Inside a robot's hollow forearm joint, a 26 mm torch cable and four 4.5 mm motor leads share one passage, and this part stands still between them so that they don't chafe. Measured forwards from the rear face of a 3 mm cover plate, the passage is a liner of 49 mm bore from 4 to 129 mm, which turns ±155° with the forearm and takes the front ends of the leads with it; the leads have turned outward 169 mm ahead of that face. The cover has a central 56 mm hole and three M3 threads on a 68 mm circle, at 30°, 150° and 270°. The leads come in from behind at 90°, in a flat row 19 mm wide, and are already in place, with 12 x 15 mm plugs on their ends, when this part is pushed in from the rear. 200 a year.

The guide is a thin tube on a flange. A 32 mm bore gives the cable 3 mm all round. The 2 mm wall makes the outside 36 mm, which leaves 6.5 mm to the liner for the 4.5 mm leads to wind round it. The tube reaches 157 mm forward of the cover's rear face, past the liner's end, so the cable stays off the leads until they turn away.

An 80 mm flange, 4 mm thick, takes the three screws, and a 55.4 mm spigot centres it in the cover. A notch 22 mm wide runs from the tube out to the rim. Being open, it slips over leads that already have their plugs on, and its sides are fully rounded where the leads bend across them.

Powder-printed PA12 insulates, and forms tube, flange and notch in one piece, built standing on its flange. At 200 a year a mould with so long a core wouldn't pay.

The model, in CadQuery:

```python
"""Torch guide. Stands still inside the liner, and keeps the torch cable off the wrist's leads, which lie in its notch.

z points forwards, and the cover's rear face lies at z = 83.
"""

import cadquery as cq

CLEAR = {3: 3.4, 4: 4.5, 5: 5.5, 6: 6.6, 8: 9, 10: 11, 12: 13.5, 16: 18}
LEAD_IN = 0.5
BARREL_BACK = 86
COVER_T = 3
TORCH_GUIDE = dict(d=36, bore=32, flange=80, flange_t=4, spigot=56, circle=68, notch=22, front=240)

guide, seat = TORCH_GUIDE, BARREL_BACK - COVER_T
r, inner, rim, spigot, back = guide["d"] / 2, guide["bore"] / 2, guide["flange"] / 2, guide["spigot"] / 2 - 0.3, seat - guide["flange_t"]
cheek = BARREL_BACK - back
half = (guide["notch"] + cheek) / 2
base = cq.Workplane("XY", origin=(0, 0, back))

notch = (
    cq.Workplane("XZ")
    .moveTo(-half, back)
    .lineTo(half, back)
    .threePointArc((half - cheek / 2, back + cheek / 2), (half, BARREL_BACK))
    .lineTo(-half, BARREL_BACK)
    .threePointArc((-half + cheek / 2, back + cheek / 2), (-half, back))
    .close()
    .extrude(-(rim + 1))
)

tube = (
    base.circle(r).circle(inner).extrude(guide["front"] - back)
    .faces(">Z").edges(cq.selectors.RadiusNthSelector(1)).chamfer(LEAD_IN)
    .faces(">Z").edges(cq.selectors.RadiusNthSelector(0)).chamfer(1)
)

piece = (
    cq.Workplane("XY", origin=(0, 0, back))
    .circle(rim).extrude(guide["flange_t"])
    .faces("<Z").edges().chamfer(LEAD_IN)
    .faces(">Z").workplane(origin=(0, 0, seat))
    .circle(spigot).extrude(COVER_T)
    .faces(">Z").edges().chamfer(LEAD_IN)
    .copyWorkplane(cq.Workplane("XY", origin=(0, 0, back)))
    .circle(inner).cutBlind(cheek)
    .copyWorkplane(cq.Workplane("XY", origin=(0, 0, back)))
    .polarArray(guide["circle"] / 2, 30, 360, 3)
    .circle(CLEAR[3] / 2).cutBlind(guide["flange_t"])
    .cut(notch)
    .union(tube)
)

result = piece
```
